Someone riding on a care robot leans against this pad, with up to 300 N near its top. Heights are from the top of the seat cushion. Behind the rider stands a flat steel plate, 170 mm wide, that ends at 286 mm and has a window 110 mm wide from 132 to 250 mm. When the empty seat is folded up, its cushion comes to 79 mm in front of the plate. The pad is wiped every day, must hide the plate's edges from the rider's back, and is needed 40 times a year.

The pad needs a closed, washable surface and soft edges, so I mould it in self-skinning foam, in its own colour and without a cover.

- It spans 82 to 300 mm above the seat and is 236 mm wide. That supports the lower back and covers the plate by 33 mm on each side and 14 mm at the top.
- It is 40 mm thick, which leaves 39 mm to the folded seat.
- The back is flat and glued to the plate. Round the window about 217 cm² of steel remains for the glue, and a rider's push only presses the joint together.
- The corners have a 30 mm radius and the front edges 18 mm, so no ridge meets the back.
- The flat back is the mould's parting face. From there the sides have 1.2° of draft, so the pad pulls straight out.

CAD program (CadQuery, mm):

```python
"""Back cushion. With the seat lowered, z runs up from the floor, and the top of the seat cushion is at 518.
y runs toward the rider; the plate's front is at 30, which follows from the post and the rails that carry it."""

import cadquery as cq

DRAFT = 1.2  # degrees, on the pad's sides
BOX_D = 40
POST_Y = -21
SKIM = 1
SEAT_WEB_T = 5
BACK_Z = (600, 818)
BACK_HALF = 118
BACK_T = 40

SEAT_RAIL_TOTAL = 28  # a profile rail and its block, to the sizes of ISO 12090
POST_FACE = POST_Y + BOX_D / 2
SEAT_WEB_Y = POST_FACE + SEAT_RAIL_TOTAL - 2 * SKIM


def make_back_cushion():
    y = SEAT_WEB_Y + SEAT_WEB_T
    panel = cq.Sketch().rect(BACK_Z[1] - BACK_Z[0], 2 * BACK_HALF).vertices().fillet(30)
    return (
        cq.Workplane("ZX", origin=(0, y, sum(BACK_Z) / 2))
        .placeSketch(panel)
        .extrude(BACK_T, taper=DRAFT)
        .faces(">Y")
        .edges()
        .fillet(18)
    )


result = make_back_cushion()
```
